A toy robot's white left forearm wants a piece of red armour on the outer side of its back half, 100,000 a year. The forearm's skin, 22, 34, 46 and 56 mm below the elbow's axis, is 32, 34, 33 and 30 mm wide and stands 19, 19.5, 18.5 and 16 mm behind the seam. It has two 3 mm holes, 7 mm outward of the centreline at 30 mm below the axis and 6 mm outward at 46 mm. A screw well, 5.9 mm across, opens 1 mm inward of the centreline at 38.5 mm, and must stay usable. On the outer side, on the seam 38 mm below the axis, a hose enters through a nipple that slopes down 32° on its way out; the nipple's root, 10.2 mm across, is centred 36.1 mm below the axis. Children will pick at the edges.

Red on white is cheaper as a separate moulding than as masked paint, so this is a 1.2 mm ABS panel that follows the forearm's skin with a 0.1 mm gap. Two 2.9 mm pegs, 3.4 mm long, are cemented in the skin's holes; nothing shows outside, and there is no clip to break.

Its outline starts at the seam on the outer side and crosses the centreline by about 9.5 mm. That takes it over the screw well, so I cut a 5.9 mm hole there, and the forearm can be opened with the armour in place.

Round the hose an oval, 26 mm long, stands 1.2 mm proud and frames the entry. It doubles the thickness beside the 12 mm notch for the nipple, where the panel would otherwise be weakest.

The slope sets the notch's size. Because the nipple slopes, the upper rim of its root reaches 5.84 mm from the notch's centre. A notch of 11.6 mm, with a radius of 5.8 mm, would overlap it by 0.04 mm; 12 mm leaves 0.16 mm.

CAD program (CadQuery, mm):

```python
"""Guard back, lying on its seam (Z = 0). Y = 0 is the elbow's axis and Y runs up the arm; Z points to the rear. The last step mirrors the part, so its outer side ends up toward -X."""

import math
import cadquery as cq

PANEL = 1.2  # red armour panels
GAP = 0.1  # a side, between pieces that sit still
PEG = 3  # pegs have GAP of play on diameter, and are cemented
WELL = 5.4
FOREARM = [(-56, -14.5, 15, 16, 0.7, -0.3), (-46, -16.3, 17, 18.5, 0.72, -0.2), (-34, -17, 17, 19.5, 0.75, -0.08), (-22, -16.8, 15.3, 19, 0.78, 0), (-17.4, -16.3, 14.3, 18.5, 0.78, 0)]
GUARD = [(24, -21), (12, -22.5), (1, -26), (-7, -31), (-9.8, -39), (-5.5, -47.5), (4, -53), (14, -56.5), (25, -58), (29, -40)]
GUARD_BOSS = (13, 8.4, 1.2)
GUARD_PEGS = [(7, -30), (6, -46)]
FOREARM_SCREW, FOREARM_HOSE = (-1, -38.5), (17.9, -38)


def tan(degrees):
    return math.tan(math.radians(degrees))


def post(x, y, z0, z1, d):
    """A round boss or hole, d across, from z0 to z1."""
    return cq.Workplane(cq.Plane((x, y, z0), (0.6, 0.8, 0), (0, 0, 1))).circle(d / 2).extrude(z1 - z0)


def widened(points, by):
    """A closed outline moved outward."""
    turn = math.copysign(1, sum(a[0] * b[1] - a[1] * b[0] for a, b in zip(points, points[1:] + points[:1])))
    ways = [(cq.Vector(c) - cq.Vector(b)).normalized() + (cq.Vector(b) - cq.Vector(a)).normalized() for a, b, c in zip(points[-1:] + points, points, points[1:] + points[:1])]
    return [(x + turn * by * w.y / w.Length, y - turn * by * w.x / w.Length) for (x, y), w in zip(points, ways)]


def contour(points, z, like):
    """A smooth closed curve at height z, paced like the outline that it comes from."""
    run = [0]
    for a, b in zip(like, like[1:] + like[:1]):
        run.append(run[-1] + math.dist(a, b))
    return cq.Wire.assembleEdges([cq.Edge.makeSpline([cq.Vector(x, y, z) for x, y in points], periodic=True, parameters=run)])


def prism(points, z0, z1, draft=-1.0):
    """A smooth outline drawn from z0 to z1, that widens by draft on the way."""
    end = widened(points, abs(z1 - z0) * tan(draft))
    return cq.Workplane(obj=cq.Solid.makeLoft([contour(points, z0, points), contour(end, z1, points)], True))


def eased(rows, count=14):
    """Rows at even steps, on curves that pass through the given ones and never overshoot them."""
    steps = [math.hypot(b[0] - a[0], max(abs(v - u) for u, v in zip(a[1:], b[1:]))) for a, b in zip(rows, rows[1:])]
    rates = [[(v - u) / h for u, v in zip(a, b)] for a, b, h in zip(rows, rows[1:], steps)]
    slopes = [rates[0], *([2 * p * q / (p + q) if p * q > 0 else 0 for p, q in zip(a, b)] for a, b in zip(rates, rates[1:])), rates[-1]]
    out = []
    for i in range(count):
        s, k = i * sum(steps) / (count - 1), 0
        while k < len(steps) - 1 and s > steps[k]:
            s, k = s - steps[k], k + 1
        t, h = s / steps[k], steps[k]
        out.append([(1 + 2 * t) * (1 - t) ** 2 * a + t * (1 - t) ** 2 * h * p + t * t * (3 - 2 * t) * b + t * t * (t - 1) * h * q for a, b, p, q in zip(rows[k], rows[k + 1], slopes[k], slopes[k + 1])])
    return out


def arch(a, b, c, d, e, f):
    """A smooth arch from a to f, drawn toward the poles between them and closed by a straight foot."""
    curve = cq.Edge.makeSpline(
        [a, (c + d) * 0.5, f],
        tangents=[(b - a) * 6, (d - c) * 3, (f - e) * 6],
        parameters=[0, 0.5, 1],
        scale=False,
    )
    return cq.Wire.assembleEdges([curve, cq.Edge.makeLine(f, a)])


def limb(rows, grow=0.0, ends=(0, 0), base=0.0):
    """Half a limb, lofted along Y through arches that stand on Z = base. grow moves its skin out, ends lengthen it."""
    rows, arches = eased(rows, 10), []
    first, last = rows[0][0], rows[-1][0]
    for k, (y, x0, x1, high, full, slant) in enumerate(rows):
        before, after = rows[max(k - 1, 0)], rows[min(k + 1, len(rows) - 1)]
        x0, x1, high = (v + way * grow * min(math.hypot(1, (after[i] - before[i]) / (after[0] - before[0])), 1.5) for i, v, way in ((1, x0, -1), (2, x1, 1), (3, high, 1)))
        share = (y - first) / (last - first)
        y += ends[1] * share - ends[0] * (1 - share)
        mid, half, lean = (x0 + x1) / 2, (x1 - x0) / 2, full * high * tan(1.5)
        poles = [(x0 + base * tan(1.5), base), (x0 + lean, full * high), (mid - full * (half - lean), high), (mid + full * (half - lean), high), (x1 - lean, full * high), (x1 - base * tan(1.5), base)]
        arches.append(arch(*[cq.Vector(x, y + slant * x + (1 - 2 * share) * z * tan(1.5), z) for x, z in poles]))
    return cq.Workplane(obj=cq.Solid.makeLoft(arches))


def roof(body, x, y):
    """The height of a solid's top over a point."""
    line = cq.Edge.makeLine(cq.Vector(x, y, -60), cq.Vector(x, y, 60))
    return max(v.Z for v in line.intersect(body.val()).Vertices())


def panel(over, under, outline, pegs):
    """An armour panel between two skins, cut to an outline, with the pegs that hold it on the shell below."""
    shell = under
    for x, y in pegs:
        shell = shell.cut(post(x, y, roof(under, x, y) - 3.4, 60, PEG - GAP))
    return over.intersect(outline).cut(shell)


def make_guard_front():
    """The red armour on the left forearm."""
    long, wide, proud = GUARD_BOSS
    boss = (
        cq.Workplane("YZ")
        .center(FOREARM_HOSE[1], -1)
        .ellipse(long, wide + 1)
        .extrude(30)
        .intersect(limb(FOREARM, GAP + PANEL + proud))
    )
    part = panel(limb(FOREARM, GAP + PANEL).union(boss), limb(FOREARM, GAP, (1, 1), -1), prism(GUARD, -1, 25), GUARD_PEGS)
    hose = cq.Workplane("ZY", origin=(25, FOREARM_HOSE[1] + 0.4, 0)).circle(6).extrude(13)
    return part.cut(hose)  # the sloping nipple's root reaches 5.84 from this axis


result = make_guard_front().cut(post(*FOREARM_SCREW, 15, 30, WELL + 0.5)).mirror("YZ")
```
